A sprung caster under a robot needs a sliding stem, five a year, for indoor floors. Taking the top of the robot's 4 mm floor plate as zero, a linear ball bearing of 16 mm bore stands from 0 to 70 mm, and the caster's M10 x 15 threaded stem seats 28 mm below zero when the robot is level. From there the caster moves 5 mm down, where a washer held by an M6 screw on the stem's upper end must land on the bearing, and 19 mm up, where a rubber buffer ring 5 mm thick, pushed on to the stem's foot, meets the plate; a spring presses on that washer with up to 100 N, and a sill pushes the caster sideways with about 100 N, 68 mm below zero. The stem has to be held while the caster is screwed in.

Balls run directly on this part, so it needs a hard, ground surface. I buy 16 mm linear shaft and only work its ends, where the soft core can be tapped.

The length follows from the travel: 28 mm below the plate's top, 70 through the bearing and 5 of droop make 103 mm. The washer then lands on the bearing exactly at full droop.

The foot has an M10 thread 17 mm deep for the 15 mm stem, and the top an M6 thread 15 mm deep. Two flats, 14 mm apart and 8 mm long, take a spanner at the foot. The buffer ring covers 5 mm of them, so it is slid up the rod while the caster is screwed in. At full rise they end 1 mm below the bearing, so the balls never meet them.

The side push gives 100 x 68 = 6.8 N·m. Even over the section with the 10 mm thread that is only 20 MPa.

The part in OpenSCAD (millimetres):

```openscad
// Strut rod. Its foot is at z = 0, which lies 28 mm below the floor plate's top when the robot is level. The caster's stem screws into its foot; a spanner holds it by the flats, which never reach the bearing's balls.

$fn = 96;

POST_THREAD = 15;
POST_DRILLED = 19;
BASE_Z = 93;  // the floor plate's upper face above the ground; FRONT_H is the caster's height
PITCH = [[3, 0.5], [4, 0.7], [5, 0.8], [6, 1], [10, 1.5]];  // ISO metric coarse
DRILL_POINT = 140;
LEAD_IN = 0.5;
FRONT_H = 65;
STEM_D = 10;
STEM_THREAD = 17;
STEM_DRILLED = 22;
GUIDE_BORE = 16;
GUIDE_L = 70;
ROD_FLATS = 14;
ROD_FLATS_L = 8;
STRUT_DROOP = 5;
ROD_L = BASE_Z + GUIDE_L + STRUT_DROOP - FRONT_H;
eps = 0.01;

// A round bar standing on the floor, with both ends chamfered.
module chamfered_bar(r, l, c) {
    rotate_extrude()
        polygon([[0, 0], [r - c, 0], [r, c], [r, l - c], [r - c, l], [0, l]]);
}

// A blind tapped hole with its mouth at the origin, going down.
module tapped_hole(size, threaded, drilled) {
    core = (size - lookup(size, PITCH)) / 2;
    tip = drilled + core / tan(DRILL_POINT / 2);
    rotate_extrude()
        polygon([
            [0, eps], [size / 2, eps], [size / 2, -threaded],
            [core, -threaded], [core, -drilled], [0, -tip]
        ]);
}

difference() {
    chamfered_bar(GUIDE_BORE / 2, ROD_L, LEAD_IN);
    rotate([180, 0, 0])
        tapped_hole(STEM_D, STEM_THREAD, STEM_DRILLED);
    translate([0, 0, ROD_L])
        tapped_hole(6, POST_THREAD, POST_DRILLED);
    for (a = [0, 180])
        rotate([0, 0, a])
            translate([ROD_FLATS / 2, -GUIDE_BORE / 2, -eps])
                cube([GUIDE_BORE, GUIDE_BORE, ROD_FLATS_L + eps]);
}
```
